A steering servo's output shaft needs a lever that pulls a rod with up to 13 N, in the wet, through 190° of travel. From the shaft's end downward, its 20-tooth spline, 3.9 mm over the tips and 3.5 at the roots, runs for 3 mm, a round 4 mm journal follows, and the case begins at 3.2 mm; the shaft has end play and can sink by 0.1 mm. A 1.7 x 4 mm tapping screw with a 3.2 mm head goes into the shaft's centre. The rod's ball stud takes a 1.8 mm hole 11.3 mm from the axis, and 0.8 mm wire rods hook in at about 5 and 7 mm. We need 100,000 a year.

Backlash at the spline would show in the steering, so the socket is moulded size on size with the shaft. Glass-filled nylon holds the fine teeth. A stall puts 147 N mm on them, about 80 N shared by 20 flanks. A 45° mouth leads the shaft in.

The hub reaches down 3.0 mm, which spans the spline and ends 0.2 mm short of the case. The shaft's end play can take up 0.1 mm of that, so 0.1 mm always remains; a hub only 0.1 mm longer could rub on the case. Above the shaft's end a 0.8 mm web remains under the screw's head, which clamps the horn down.

The arm is 1.6 mm thick and tapers from 6.1 to 4.3 mm in width, as the bending falls toward the tip. At the hub's edge, 3 mm out, the moment is 13 x 8.3 = 108 N mm, and the stress about 12 MPa.

A boss under the stud hole lengthens it to 3.3 mm, so the stud has more to grip and leans less.

The model, in build123d:

```python
"""Horn. Heights (_Z) count from the underside of the servo's case, where the shaft's end is at 27.7; the shaft's axis is x = y = 0."""

from math import acos, cos, pi, radians, sin, tan
from build123d import *

END_PLAY = 0.05
SHORT_DRAFT = 1
LEAD_IN = 0.15
SPLINE_TEETH, SPLINE_D, SPLINE_ROOT_D = 20, 3.9, 3.5
SHAFT_Z = 27.7
JOURNAL_D = 4
HORN_Z, HORN_TOP_Z, ARM_T = 24.7, 29.3, 1.6  # the hub clears the case by 0.1 even when the shaft sinks
HORN_HUB_D, TIP_D, TIP_AT = 6.1, 4.3, 13.4
WIRE_HOLES, WIRE_HOLE_D = (4.9, 7), 1
STUD_AT, STUD_HOLE_D, STUD_BOSS_D, STUD_BOSS_H = 11.3, 1.8, 3.9, 1.7
EJECTOR_MARKS, MARK_D, MARK_DEPTH = (9.2, 13.4), 0.9, 0.05
COUNTERBORE_D, COUNTERBORE_Z = 5, 28.5
HORN_HOLE_D = 1.9
MOUTH = 0.3


def level(z, x=0, y=0):
    return Plane((x, y, z))


def polar(r, angle):
    return r * cos(angle), r * sin(angle)


def spline_outline(z):
    """The 20-tooth servo spline."""
    step = 2 * pi / SPLINE_TEETH
    corners = ((SPLINE_ROOT_D, -0.4), (SPLINE_D, -0.12), (SPLINE_D, 0.12), (SPLINE_ROOT_D, 0.4))
    with BuildSketch(level(z)) as outline:
        Polygon(*[polar(d / 2, (k + f) * step) for k in range(SPLINE_TEETH) for d, f in corners], align=None)
    return outline.sketch


arm_z = HORN_TOP_Z - ARM_T
lean = acos((HORN_HUB_D - TIP_D) / 2 / TIP_AT)
with BuildPart() as horn:
    with BuildSketch(level(arm_z)):
        with BuildLine():
            hx, hy = HORN_HUB_D / 2 * sin(lean), -HORN_HUB_D / 2 * cos(lean)
            tx, ty = TIP_D / 2 * sin(lean), -TIP_AT - TIP_D / 2 * cos(lean)
            ThreePointArc((hx, hy), (0, HORN_HUB_D / 2), (-hx, hy))
            Line((-hx, hy), (-tx, ty))
            ThreePointArc((-tx, ty), (0, -TIP_AT - TIP_D / 2), (tx, ty))
            Line((tx, ty), (hx, hy))
        make_face()
    extrude(amount=ARM_T)
    for at, d, height in ((0, HORN_HUB_D - END_PLAY, arm_z - HORN_Z), (STUD_AT, STUD_BOSS_D, STUD_BOSS_H)):
        with Locations((0, -at, arm_z)):
            Cone(d / 2 - height * tan(radians(SHORT_DRAFT)), d / 2, height, align=(Align.CENTER, Align.CENTER, Align.MAX))
    # Spline socket, size on size so that it has no backlash, and screw seat
    extrude(spline_outline(HORN_Z), amount=SHAFT_Z - HORN_Z, mode=Mode.SUBTRACT)
    with BuildSketch(level(HORN_Z)):
        Circle(JOURNAL_D / 2 + LEAD_IN)
    extrude(amount=2 * MOUTH, taper=45, mode=Mode.SUBTRACT)
    with Locations((0, 0, HORN_TOP_Z)):
        CounterBoreHole(HORN_HOLE_D / 2, COUNTERBORE_D / 2, HORN_TOP_Z - COUNTERBORE_Z)
    # Holes for wire pushrods and a ball stud, and the ejector marks
    with Locations(*[(0, -at, HORN_TOP_Z) for at in WIRE_HOLES]):
        Hole(WIRE_HOLE_D / 2)
    with Locations((0, -STUD_AT, HORN_TOP_Z)):
        Hole(STUD_HOLE_D / 2)
    with Locations(*[(0, -at, HORN_TOP_Z) for at in EJECTOR_MARKS]):
        Hole(MARK_D / 2, MARK_DEPTH)

result = horn.part
```
